Two raised walls carry the moving bridge of a glue gantry. This is the top member of such a wall, 120 a year.

It spans 1,170 mm between two upright posts, which are 60 mm wide across the wall. Measure from mid-span. On top lies a steel bar, 60 mm wide and 9.5 mm thick, and on that an aluminium guide rail. The rail's nuts take M5 screws from below at 0, 250 and 500 mm either way, on the centre line; the bar has holes there. The screws must be reached with a key once the wall stands. Thin cover sheets go on both flanks with M5 screws at 0 and 515 mm either way, 20 mm below the top face, with no access behind them.

The bridge brings up to 200 N onto one wall, anywhere along it. Sag under the rail should stay below 0.5 mm. The wall is welded, then coated.

Sag decides the section. A 60 x 40 x 2 steel box tube has about 100,000 mm⁴, so 200 N at mid-span bends it by 0.32 mm with hinged ends. Welded ends and the bar on top make it stiffer still. The 60 mm width matches posts and bar, so both flanks are flat for the cover sheets.

S235 tube is sawn to 1,170 mm, drilled in a jig, and welded between the posts.

The rail's screws grip from inside the tube. Five 6.5 mm holes in the top wall pass the M5 threads with room to align the rail, and a 12 mm hole below each lets the 8.5 mm screw head and its key through. The heads then clamp 11.5 mm of steel, not the hollow tube, which would squash.

Each flank has three 7 mm holes, sunk to 9 mm, for flush rivet nuts.

CAD program (CadQuery, mm):

```python
"""Wall beam."""

import cadquery as cq

DEPTH = 1250
TUBE, TUBE_WALL, TUBE_R = 40, 2, 3
SIDE_SCREWS = (-515, 0, 515)  # along the tube (x), from its middle
WALL_T = 60
WALL_BEAM_L = DEPTH - 2 * TUBE
RAIL_SCREWS = (-500, -250, 0, 250, 500)
PANEL_HOLE, KEY_HOLE = 6.5, 12  # M5 in a skin, way for its key through a tube
RIVET_NUT_D = 7
RIVET_NUT_HEAD = 9


def tube(width, length):
    bore = (
        cq.Workplane("XY")
        .box(length, width - 2 * TUBE_WALL, TUBE - 2 * TUBE_WALL)
        .edges("|X").fillet(TUBE_R - TUBE_WALL)
    )
    return cq.Workplane("XY").box(length, width, TUBE).edges("|X").fillet(TUBE_R).cut(bore)


def nut_seats(part, side, points):
    """For countersunk M5 rivet nuts."""
    return (
        part.faces(side).workplane(origin=(0, 0, 0))
        .pushPoints(points)
        .cskHole(RIVET_NUT_D, RIVET_NUT_HEAD, 90, depth=TUBE_WALL)
    )


rail_points = [(x, 0) for x in RAIL_SCREWS]
side_points = [(x, 0) for x in SIDE_SCREWS]

result = (
    tube(WALL_T, WALL_BEAM_L)
    .faces(">Z").workplane(origin=(0, 0, 0))
    .pushPoints(rail_points).hole(PANEL_HOLE, TUBE_WALL)
    .faces("<Z").workplane(origin=(0, 0, 0))
    .pushPoints(rail_points).hole(KEY_HOLE, TUBE_WALL)
)
for side in ("<Y", ">Y"):
    result = nut_seats(result, side, side_points)
```
